A measuring antenna stands on a drone on a glass-epoxy mast, 16 mm outside and 14 inside, which must lift out of its nylon socket after one M3 screw is undone. From the socket's top edge, its bore of 16.2 mm goes 27 mm down, and the screw enters from the front at 12 mm and ends 5.2 mm from the axis; a coaxial jack of 8.4 mm rises in the middle, from a flange 12 mm wide and 1.5 mm high on the bottom, to 19 mm below the edge, and its plug, a cylinder 8.9 mm wide and 16 mm long, must ride with the mast and meet it. The mast's lower end has a notch 2.05 x 4 mm at the back, which sets the antenna's direction. Allow for rain and for a 20 N knock at the crossbar, 321 mm above the edge; 50 a year.

A thread in the glass tube itself would strip after a few removals, so the mast gets a metal end, turned from 6061-T6 bar.

The lower 25 mm is a 16 mm spigot for the socket. It ends 2 mm short of the bottom and 0.5 mm above the jack's flange, so the mast always rests on the step to 20 mm at the socket's edge. The M3 thread goes through its front wall. A 9 mm bore holds the plug, glued in, and passes over the jack.

Above, a 16.2 mm bore takes the mast over 26 mm of glued length. A 1.98 mm hole at the back holds a 2 mm pin, which fits the mast's notch and keeps the antenna square to the screw.

The knock gives 20 x 321 = 6,400 N mm at the socket's edge. On a section of 16 by 9 mm that is 6,400 / 362 = 18 MPa, and bare 6061 stands the rain.

CAD program (CadQuery, mm):

```python
"""Mast coupling, upright on the z axis: the socket's top edge is at z = 467, and the front is -y."""

import cadquery as cq

KEY_HOLE = 1.98
KEY_IN = 2.5
GLUE = 0.2
MAST_D = 16
MAST_SPAN = (480, 779)
COUPLING_D = 20
COUPLING_Z = (442, 467, 506)
COUPLING_SCREW_Z = 455
COUPLING_BORE = 9


def turned(profile):
    """Revolves a profile of (diameter, height) points."""
    return (
        cq.Workplane("XZ")
        .polyline([(d / 2, z) for d, z in profile])
        .close()
        .revolve(360, (0, 0), (0, 1))
    )


COUPLING_TURNED = [
    (MAST_D - 1.2, COUPLING_Z[0]),
    (MAST_D, COUPLING_Z[0] + 0.6),
    (MAST_D, COUPLING_Z[1]),
    (COUPLING_D, COUPLING_Z[1]),
    (COUPLING_D, COUPLING_Z[2] - 3),
    (COUPLING_D - 2, COUPLING_Z[2]),
]

coupling = turned([
    (COUPLING_BORE, COUPLING_Z[0]),
    *COUPLING_TURNED,
    (MAST_D + GLUE, COUPLING_Z[2]),
    (MAST_D + GLUE, MAST_SPAN[0]),
    (COUPLING_BORE, MAST_SPAN[0]),
])

screw_hole = cq.Workplane("XZ", origin=(0, 0, COUPLING_SCREW_Z)).circle(3 / 2).extrude(MAST_D)
key_hole = cq.Workplane("XZ", origin=(0, 0, MAST_SPAN[0] + KEY_IN)).circle(KEY_HOLE / 2).extrude(-MAST_D)

result = coupling.cut(screw_hole).cut(key_hole)
```
